- Holds two eyepiece lenses apart inside a telescope's draw tube, and gives the view a sharp round edge.
- Both lenses are 12 mm across; the tube's bore is 12.1 mm.
- Datum: the flat rear face of the front lens. The rear lens turns its curved face forward, radius 12.92 mm, and the top of that curve must stand 30.8 mm behind the datum.
- The image forms 6 mm behind the datum, at 2.92 mm per degree of view. At least 2.5° must show.
- Up to 10.8 mm of each lens is used.
- A threaded ring behind the rear lens presses the stack together, finger-tight.
- Stray light must not reflect from it. Clean, dry surroundings.
- 800 a year.

The view's edge is sharp only if the stop lies in the image, so one turned sleeve carries both the spacing and the stop. It is free-cutting brass C360, blackened against reflections.

The outside is 12 mm, like the lenses, and slides into the tube with them. The 10.8 mm bore leaves the used part of the glass free and a wall of 0.6 mm. At the rear, the bore's edge touches the curved lens 1.2 mm behind the top of its curve, so the sleeve is 30.8 + 1.2 = 32 mm long.

A web 0.6 mm thick starts 6 mm from the front end. Its 8.5 mm opening shows 8.5 / 2.92 = 2.9°. The bore is cut from both ends to leave the web standing. The outer edges have 0.2 mm chamfers, so that they enter the tube easily.

The model, in CadQuery:

```python
"""Eye spacer."""

import cadquery as cq

LENS_D = 12
CLEAR_D = 10.8
EYE_SPACER_L = 32
FIELD_STOP = (8.5, 6)
STOP_T = 0.6

length = EYE_SPACER_L
opening, z = FIELD_STOP

result = (
    cq.Workplane("XY")
    .circle(LENS_D / 2)
    .extrude(length)
    .edges("%CIRCLE")
    .chamfer(0.2)
    .faces(">Z")
    .workplane()
    .hole(opening)
    .faces("<Z")
    .workplane()
    .hole(CLEAR_D, z)
    .faces(">Z")
    .workplane()
    .hole(CLEAR_D, length - z - STOP_T)
)
```
